Two 6006 bearings carry a hanging tool disc, and something must close their housing from below and hold the outer rings.

Take the housing's lower face as datum. The housing is 74 mm across with a 55 mm bore and has six M4 threads, 12 mm deep, on a 64 mm circle. The lower bearing's outer ring ends 3 mm inside the bore; its inner ring is 38 mm across. A shaft collar of 37 mm turns through the middle. The hub's top face turns 11 mm below the datum, so part and screw heads must stay above it.

The full disc pulls down with about 300 N, all of which arrives here through the outer rings. Coolant mist and fine chips come from below. Yearly number: 300.

The cap must press on the bearing, not on the housing. Its spigot is therefore 3.5 mm high for a ring that lies 3 mm deep: a gap of 0.5 mm stays at the housing's face, and the screws clamp the rings for certain.

The spigot is 54.9 mm outside, to enter the bore, and 49 mm inside, so that it touches only the outer ring. Below it the bore narrows to 38 mm, which leaves 0.5 mm round the turning collar and keeps most chips out.

All of this is round, so it is turned from 6061, drilled and anodised. The plate is 6 mm thick. With the gap and 2.2 mm button heads it takes 8.7 of the 11 mm above the hub. Six M4 screws share the 300 N at 50 N each.

The part in FreeCAD (millimetres):

```python
"""Bearing cap. Origin in the middle of the plate's upper face, 0.5 mm below the housing's lower face; z points up, into the housing."""

import math
import FreeCAD as App
import Part
from FreeCAD import Vector

BEARING = (30, 55, 13, 38)  # sealed 6006: bore, outside, width, inner ring
BEARING_ZS = (84, 133)
HOUSING_LOW = 81
HOUSING_D = 74
SHOULDER_D = 49
CAP_CIRCLE = 64
CAP_T = 6
CAP_GAP = 0.5  # the cap clamps the outer rings before it can meet the housing
CAP_Z = HOUSING_LOW - CAP_GAP
COLLAR_D = 37
CLEAR = {3: 3.4, 4: 4.5, 5: 5.5, 6: 6.6, 8: 9}


def polar(r, angle):
    return r * math.cos(math.radians(angle)), r * math.sin(math.radians(angle))


def circle(d, count, start=0):
    return [polar(d / 2, start + 360 * k / count) for k in range(count)]


def turned(*profile):
    """Revolves points of (diameter, z) about the z axis."""
    points = [Vector(d / 2, 0, z) for d, z in profile]
    section = Part.Face(Part.makePolygon(points + points[:1]))
    return section.revolve(Vector(0, 0, 0), Vector(0, 0, 1), 360)


def drilled(shape, d, depth, places):
    return shape.cut([Part.makeCylinder(d / 2, depth, Vector(x, y, -depth)) for x, y in places])


spigot, high, bore = BEARING[1] - 0.1, BEARING_ZS[0] - CAP_Z, COLLAR_D + 1
cap = turned((bore + 1, -CAP_T), (HOUSING_D - 1, -CAP_T), (HOUSING_D, 0.5 - CAP_T), (HOUSING_D, 0), (spigot, 0), (spigot, high - 0.5), (spigot - 1, high), (SHOULDER_D, high),
             (SHOULDER_D, 0), (bore, 0), (bore, 0.5 - CAP_T))
cap = drilled(cap, CLEAR[4], CAP_T, circle(CAP_CIRCLE, 6))

result = cap
Part.show(result)
```
